We need the round cover in the middle of a window cleaning robot, 60,000 a year. It closes the top and roofs the fan's warm, damp exhaust.

Datum: the cover's centre, on its underside; y points to the button. The shell's opening is 43.8 mm in radius and 2 mm deep, less a circle of 15.1 mm radius centred at y = 52. A ledge carries the cover wherever y is beyond 33.7 mm either way. From the ledge four walls, 8 mm wide, hang down at x = ±21, with free lower edges 9 mm below the datum. Their inner faces lean for draft, from y = ±33.7 at the ledge to ±33.8 at the lower edges.

Two exhaust walls near y = ±23 rise to 0.4 mm below the cover, and a round housing of 36.3 mm radius stands below. A palm may push with 60 N. No fastener may show.

The cover is seen from every side and has to hold without visible fasteners, so it is a moulded ABS plate with its own snap hooks. The plate is 2 mm thick, which brings it flush, and 43.6 mm in radius, which leaves a 0.2 mm seam. Its top edge is rounded by 0.5 mm.

Four hooks, 6 mm wide, go down inside the hanging walls and catch under their free edges by 0.4 mm. Each is 1.3 mm thick at the root and 9.2 mm long to the catch, and bends 0.5 mm as its barb passes the ledge, so snapping in strains it by about 1.5 x 1.3 x 0.5 / 9.2² = 1.2%, which ABS takes. The hooks stand outside the round housing.

The underside between them stays flat. Under a hard push the plate bends 0.4 mm and then rests on the exhaust walls, so it needs no ribs. The barbs face outward in y, and two mould slides free them.

CAD program (CadQuery, mm):

```python
"""Cap."""

import math

import cadquery as cq

HEIGHT = 65
WALL = 2
DRAFT = 0.6
PLAY = 0.1
CAP_R = 43.6
CAP_Z = HEIGHT - WALL
BUTTON_Y = 52
CAP_NOTCH_R = 15.3
HOOK_X, HOOK_Y, HOOK_W, HOOK_T, HOOK_Z, BARB = 21, 33.6, 6, 1.2, 54, 0.5

catch = HOOK_Z - CAP_Z - 2 * PLAY
hook = [(HOOK_Y - HOOK_T - 0.1, 0), (HOOK_Y, 0), (HOOK_Y, catch), (HOOK_Y + PLAY + BARB, catch), (HOOK_Y + PLAY + BARB, catch - 0.5),
        (HOOK_Y - 0.3, catch - 2.3), (HOOK_Y - HOOK_T + 0.05, catch - 2.3)]
drafted = (
    cq.Workplane("XY")
    .center(0, HOOK_Y)
    .rect(HOOK_W, 8)
    .extrude(-2 * catch, taper=DRAFT)
    .mirror("XY")
)
hooks = cq.Workplane("YZ").polyline(hook).close().extrude(HOOK_W, both=True).intersect(drafted)

# the corners where the button notch meets the rim
corner_y = (CAP_R**2 - CAP_NOTCH_R**2 + BUTTON_Y**2) / (2 * BUTTON_Y)
corner_x = math.sqrt(CAP_R**2 - corner_y**2)

cap = (
    cq.Workplane("XY")
    .moveTo(-corner_x, corner_y)
    .threePointArc((0, -CAP_R), (corner_x, corner_y))
    .threePointArc((0, BUTTON_Y - CAP_NOTCH_R), (-corner_x, corner_y))
    .close()
    .extrude(WALL)
    .edges("|Z")
    .fillet(1)
    .faces(">Z")
    .edges()
    .fillet(0.5)
)
for turn in (0, 180):
    for x in (-HOOK_X, HOOK_X):
        cap = cap.union(hooks.translate((x, 0, 0)).rotate((0, 0, 0), (0, 0, 1), turn))

result = cap
```
